- Two of these tie a pair of upright plates together, with a hinge and a crank running between them.
- The plates' inner faces must stand 52.0 apart and parallel: the hinge has only 0.2 of side play at each end.
- Each plate is 12 thick and has, for every tie, a round seat 10 across and 3.5 deep with a 6.6 hole through it.
- M6 x 20 screws come in from outside.
- Moving parts pass just over 10 from the tie's axis, so stay within 20 across.
- The plates carry up to 2 kN each and try to lean apart.
- 600 a year; dry, some dust.

The length between the shoulders is what counts, so it is turned: both shoulders are faced square to the axis, 52 apart, and set the plates' distance without shims.

At each end a spigot 9.96 across and 3 long enters the plate's seat. It locates the plate sideways, so the screw only has to clamp. As the seat is 3.5 deep, the shoulder touches before the spigot bottoms.

The body is 14 across. After a 0.4 chamfer, that gives a shoulder 1.6 wide round each spigot and stays 3 inside the free space all round. An M6 thread leaves 2 mm of wall in the spigot. It is 14 deep, and the screw uses 11 of that, nearly twice its diameter, which suits aluminium.

6061 bar is light, cuts fast and is strong enough for a tie of this size. It stays bare: in a dry place 6061 needs no coating, and the fits need no masking. Both ends are alike, so it fits either way round.

The model, in FreeCAD:

```python
"""Pillar."""

import FreeCAD as App
import Part
from FreeCAD import Vector

POST_Y = 26
PILLAR_D = 14
SPIGOT_D = 10
SPIGOT_H = 3
UP = Vector(0, 0, 1)
DOWN = Vector(0, 0, -1)


def turned(profile):
    """The round piece with the half section (r, z)."""
    points = [Vector(r, 0, z) for r, z in profile]
    section = Part.Face(Part.makePolygon(points + points[:1]))
    return section.revolve(Vector(0, 0, 0), UP, 360)


def both_ways(half):
    return [(r, -z) for r, z in half[::-1]] + half


PILLAR_TAP, PILLAR_DRILL = 14, 17
PILLAR_HALF = [(PILLAR_D / 2, POST_Y - 0.4), (PILLAR_D / 2 - 0.4, POST_Y), (SPIGOT_D / 2 - 0.02, POST_Y), (SPIGOT_D / 2 - 0.02, POST_Y + SPIGOT_H - 0.5),
               (SPIGOT_D / 2 - 0.52, POST_Y + SPIGOT_H), (0, POST_Y + SPIGOT_H)]


def make_pillar():
    pillar = turned(both_ways(PILLAR_HALF))
    for z, inward in ((POST_Y + SPIGOT_H, DOWN), (-POST_Y - SPIGOT_H, UP)):
        pillar = pillar.cut(Part.makeCylinder(6 / 2, PILLAR_TAP, Vector(0, 0, z), inward))
        pillar = pillar.cut(Part.makeCylinder(5 / 2, PILLAR_DRILL, Vector(0, 0, z), inward))
    return pillar


result = make_pillar()
Part.show(result)
```
